Each folding arm of a drone needs an inner end that turns between two frame plates 35 mm apart; 40 a year, left and right if possible the same. Datum: the pivot axis at mid-height, x out along the arm. It turns on an 8 mm screw in two plain bushes, 10 mm outside and 5.5 long, of which 1 mm is a 15 mm flange against the plate. The arm is a tube, 30 mm outside and 28 inside, that begins at x = 34 and is secured by a vertical 4 mm pin at x = 52. A 5 mm lock pin in the frame, 16 mm from the pivot, must hold the arm in two positions 120° apart; it lies 120° to one side of the arm when stored and 120° to the other in flight. Posts stop the arm at x = 29, y ±15. A bundle of leads leaves the tube near the pivot and needs 20 mm of height. A sensor above reads an 8 x 3 mm magnet at x = −15. The rotors lift 52 N at x = 280.

The lift gives 14.6 N m at the pivot, and the leads want to pass just there. A fork answers both: two cheeks 5.5 mm thick, 21.9 mm apart, with a bush in each. The couple between them is 531 N. Beside the 13 mm lightening hole a cheek still has 17 x 5.5 mm, so the couple puts under 6 MPa into it.

I mill it from 6061-T6. A spigot of 27.8 mm, 36 long, leaves 0.1 mm all round for glue in the tube. It is bored to 25 mm for the leads. Where the tube ends, 12.8 N m gives 17.5 MPa in it.

Two lock holes of 5.1 mm lie at plus and minus 120°, so one part serves both sides. They and the pivot bore are cut through both cheeks in one set-up before the fork is opened, which keeps them in line. The flanks are flat where the posts meet them, at the web that joins the cheeks.

The model, in CadQuery:

```python
"""Arm root. A fork about the pivot, with a spigot for the tube along +x. The leads pass between its cheeks."""

import math
import cadquery as cq

FOLD = 120  # from folded to flight
TUBE_D = 30
GAP = 35  # between the two frame plates
ROOT_R, ROOT_L, ROOT_WEB, ROOT_CHEEK, ROOT_BLEND = 21, 34, 8, 5.5, 8
BUSH_D = 10
BUSH_T = 1
ROOT_H = GAP - 2 * BUSH_T - 0.1
SPIGOT_D, SPIGOT_L, SPIGOT_LEAD, SPIGOT_BORE, WEB_BORE = 27.8, 36, 0.6, 25, 21
PIN_HOLE = 4.1
PIN_A = 52
LOCK_R = 16
LOCK_HOLE_D = 5.1
MAGNET_D, MAGNET_H, MAGNET_R = 8, 3, 15
CHEEK_HOLE, CHEEK_HOLE_A = 13, 17  # lightens both cheeks, away from the lock pin's track
EDGE_BREAK = 0.3
SIDES = (-1, 1)  # right, left


def polar(radius, degrees):
    return radius * math.cos(math.radians(degrees)), radius * math.sin(math.radians(degrees))


def pins(diameter, points):
    return cq.Workplane("XY", origin=(0, 0, -GAP / 2)).pushPoints(points).circle(diameter / 2).extrude(GAP)


LOCK_HOLES = [polar(LOCK_R, side * FOLD) for side in SIDES]

root = (
    cq.Workplane("XY", origin=(0, 0, -ROOT_H / 2))
    .circle(ROOT_R)
    .extrude(ROOT_H)
    .union(cq.Workplane("XY").box(ROOT_L, TUBE_D, ROOT_H, centered=(False, True, True)))
    .edges("|Z and (not >X)")
    .fillet(ROOT_BLEND)
)
slot = (
    cq.Workplane("XY")
    .box(3 * ROOT_R, 3 * ROOT_R, ROOT_H - 2 * ROOT_CHEEK)
    .translate((ROOT_L - ROOT_WEB - 1.5 * ROOT_R, 0, 0))
)
spigot = (
    cq.Workplane("YZ", origin=(ROOT_L, 0, 0))
    .circle(SPIGOT_D / 2)
    .extrude(SPIGOT_L)
    .faces(">X")
    .edges()
    .chamfer(SPIGOT_LEAD)
)
spigot_bore = cq.Workplane("YZ", origin=(ROOT_L, 0, 0)).circle(SPIGOT_BORE / 2).extrude(SPIGOT_L)
web_bore = (
    cq.Workplane("YZ", origin=(ROOT_L - ROOT_WEB - 1, 0, 0))
    .circle(WEB_BORE / 2)
    .extrude(SPIGOT_L + ROOT_WEB + 1)
)
root = root.cut(slot).union(spigot).cut(spigot_bore).cut(web_bore)

root = (
    root.cut(pins(BUSH_D, [(0, 0)]))
    .cut(pins(LOCK_HOLE_D, LOCK_HOLES))
    .faces(">Z or <Z")
    .edges("%CIRCLE")
    .filter(lambda edge: edge.radius() < ROOT_BLEND - 1)
    .chamfer(EDGE_BREAK)  # lead-ins for the bushes and the lock pin
)

magnet = (
    cq.Workplane("XY", origin=(-MAGNET_R, 0, ROOT_H / 2))
    .circle(MAGNET_D / 2 + 0.05)
    .extrude(-(MAGNET_H + 0.1))
)
root = (
    root.cut(pins(PIN_HOLE, [(PIN_A, 0)]))
    .cut(pins(CHEEK_HOLE, [(CHEEK_HOLE_A, 0)]))
    .cut(magnet)
)

result = root
```
